- Where it works: in the end of a piston rod, as the bearing about which a fork turns slowly through part of a turn.
- Holder: a steel end piece with a 13 mm bore, 46.5 mm long. Its lower face is the datum. The mouth there is chamfered to 14 mm.
- Shaft: a shoulder screw, 9.96 mm diameter, 50 mm long under a 16 mm head. The head is below the datum; the fork is screwed tight on the other end.
- Between holder and fork lies a 1.5 mm thrust washer.
- The fork must turn freely with about 0.04 mm of end play, although the lengths in the stack vary.
- Below the datum, the surrounding rod is at least 18 mm wide inside.
- Pull on the screw head: 3,900 N at peak. Push goes through the washer instead.
- Annual quantity: 300.

The bush has two duties: to guide the screw sideways, and to take pull under its head. A flanged sleeve does both. Phosphor bronze runs well on the steel screw and is strong enough for the flange, which presses on the ring between 14 and 16 mm: 3,900 / 47 = 83 MPa.

It is turned from bar. The outside is 13.03 mm for a press fit, and the bore starts at 10.03 mm, because it closes as the bush goes in. The sleeve is 44 mm long, so it ends 2.5 mm below the holder's upper face and never touches the washer.

The flange also sets the play. The stack leaves 50 − 46.5 − 1.5 = 2 mm, so it is 1.96 mm thick, faced to suit the measured parts. Its 16 mm diameter matches the screw's head and clears the rod's bore by at least 1 mm all round.

CAD program (build123d, mm):

```python
"""Swivel bush."""

from build123d import *

FORK_HEEL = 42
THRUST_H = 1.5
END_SEAT = 64
END_THREAD_L = 26
SWIVEL_D, SWIVEL_L, SWIVEL_BUSH_D, SWIVEL_BUSH_L, SWIVEL_PLAY = 10, 50, 13, 44, 0.04  # shoulder screw ISO 7379
END_L = END_SEAT - FORK_HEEL - THRUST_H
SWIVEL_FLANGE = SWIVEL_L - END_THREAD_L - END_L - THRUST_H - SWIVEL_PLAY  # faced to the measured stack
PRESS = 0.03
SWIVEL_BORE = SWIVEL_D + PRESS  # closes as its bush is pressed in


def outline(*corners):
    """A sketch through corners (x, y), or (x, y, radius) where they are rounded."""
    with BuildSketch() as s:
        with BuildLine():
            Polyline([c[:2] for c in corners], close=True)
        make_face()
        for x, y, r in (c for c in corners if len(c) > 2):
            fillet(s.vertices().sort_by_distance((x, y, 0))[0], r)
    return s.sketch


def turned(*profile, mode=Mode.ADD):
    """Revolves a profile of (diameter, z), or (diameter, z, radius), about z."""
    revolve(Plane.XZ * outline(*[(d / 2, *rest) for d, *rest in profile]), Axis.Z, mode=mode)


def swivel_bush_profile():
    d = SWIVEL_BUSH_D + PRESS
    return [(16, -SWIVEL_FLANGE), (16, 0), (d, 0), (d, SWIVEL_BUSH_L - 0.5), (d - 1, SWIVEL_BUSH_L)]


with BuildPart() as p:
    turned((SWIVEL_BORE, -SWIVEL_FLANGE), *swivel_bush_profile(), (SWIVEL_BORE, SWIVEL_BUSH_L))

result = p.part
```
